A ring round a spinning 300 mm wafer is to guide filtered air smoothly off its edge and turn thrown resist and solvent downward. Heights count from the wafer's upper face: a robot places the wafer to within 1 mm, pins lower it through the ring, and the ring's inner edge should lie 0.1 to 1 mm above that face. The ring hangs in the rim of an outer cup, inside radius 210 mm, from three notches 4.3 mm wide at 120° with floors 14.8 mm down; below it a roof falls from 8 mm down at radius 152 to 35 mm down at radius 195, and a cover's lip hangs 19 mm up at radius 180. It is lifted out by hand for washing off resist, and 200 are made a year.

Robot error and edge height fix the inner edge. A bore of 304 mm leaves 2 mm round the wafer, twice the robot's error. The edge is 0.6 mm thick and its lower corner lies 0.3 mm above the wafer's face, so liquid leaving the wafer passes beneath it.

From there the underside falls at 30°. Droplets strike it at a shallow angle and are turned down, and a channel 7 to 9 mm wide remains above the roof. The top rises to a crest at radius 184, 4.6 mm under the cover's lip.

Between those two slopes the section grows to about 33 mm. Moulded, that would cool slowly and sink, so I turn the ring from one sawn out of natural PP plate. Three radial holes of 3.95 mm hold pressed 4 mm pins, which lie in the cup's notches. The ring then lifts out without tools and returns to the same height.

The model, in CadQuery:

```python
"""Airflow ring, about the wafer's axis. The wafer's upper face lies at z = 210.775."""

from math import radians, tan
import cadquery as cq

TIGHT_IN_PLASTIC = 0.05
CUP_RIM = 200
RING_R, RING_EDGE_Z, RING_RISE, RING_SLOPE = (152, 196), 211.4, 14, 30
RING_PIN_D, RING_PIN_R, RING_PIN_Z, RING_PIN_ANGLES = 4, 184.5, CUP_RIM - 2, (30, 150, 270)

inner, outer = RING_R
low = RING_EDGE_Z - 0.3 - (outer - 1 - inner) * tan(radians(RING_SLOPE))
flow = (
    cq.Workplane("XZ")
    .polyline([
        (inner, RING_EDGE_Z - 0.3),
        (outer - 1, low),
        (outer, low),
        (outer, RING_EDGE_Z),
        (185, RING_EDGE_Z + RING_RISE),
        (183, RING_EDGE_Z + RING_RISE),
        (inner, RING_EDGE_Z + 0.3),
    ])
    .close()
    .revolve(360, (0, 0, 0), (0, 1, 0))
)

pin_hole = (
    cq.Workplane("YZ", origin=(RING_PIN_R, 0, RING_PIN_Z))
    .circle((RING_PIN_D - TIGHT_IN_PLASTIC) / 2)
    .extrude(15)
)
for angle in RING_PIN_ANGLES:
    flow = flow.cut(pin_hole.rotate((0, 0, 0), (0, 0, 1), angle))

result = flow
```
